- Hinge pin between two metal track links of a small robot.
- Datum: inner edge of the track, distances across it.
- Holes: 1.5 mm, through both links, ending at 39.5 mm. The first 3.7 mm belong to an end knuckle of one link, 3.2 mm across; after that the links alternate. From 24.2 mm on, that first link's holes are set 0.1 mm away from the other link, so that they too bear on the pin when the track is pulled; the other holes line up.
- The pin must stay fixed in that end knuckle and let the other link swing freely.
- It goes in from the inner edge and must not walk out in use. A user must be able to drive it out again from the far end with a punch.
- Load: 23 N track pull at stall.
- Runs dry, in dust, without grease.
- 216,000 a year.

At 216,000 a year the pin should be made like a nail: cold headed from wire, with no turning. I choose 304 stainless, which is ductile enough to head and doesn't rust in a dry joint.

The shank keeps the wire's 1.3 mm, so it has 0.2 mm of play in the holes and the joint swings. The 0.1 mm step in the holes takes up that play on one side only, so the pin still goes in straight. Strength is no issue: 23 N over 1.33 mm² is 17 MPa, even if a single section took it all.

The first blow gathers a collar 1.55 mm across and 3 mm long, on which a fine straight knurl is rolled. It is 0.05 mm tight and lies wholly within the end knuckle, so it grips only that link.

The second blow forms a head 2.2 mm across and 0.5 mm high. It stops the pin at the right depth and stays inside the knuckle's outline.

At 39 mm long, the plain end sits 0.5 mm inside the track's hinge, where a punch finds it. Its edge is chamfered for entry.

CAD program (CadQuery, mm):

```python
"""Pin."""

import cadquery as cq

PIN_D = 1.3
PIN_L = 39
PIN_HEAD_D = 2.2
PIN_HEAD_H = 0.5
PIN_KNURL_D, PIN_KNURL_L = 1.55, 3  # the collar as headed, 0.05 tight; a fine straight knurl is rolled on it
PIN_OUTLINE = [(0, -PIN_HEAD_H), (PIN_HEAD_D / 2 - 0.2, -PIN_HEAD_H), (PIN_HEAD_D / 2, -PIN_HEAD_H + 0.2), (PIN_HEAD_D / 2, 0),
               (PIN_KNURL_D / 2, 0), (PIN_KNURL_D / 2, PIN_KNURL_L), (PIN_D / 2, PIN_KNURL_L + 0.4),
               (PIN_D / 2, PIN_L - 0.4), (PIN_D / 2 - 0.2, PIN_L), (0, PIN_L)]

pin = cq.Workplane("XZ").polyline(PIN_OUTLINE).close().revolve(360, (0, 0, 0), (0, 1, 0))

result = pin
```
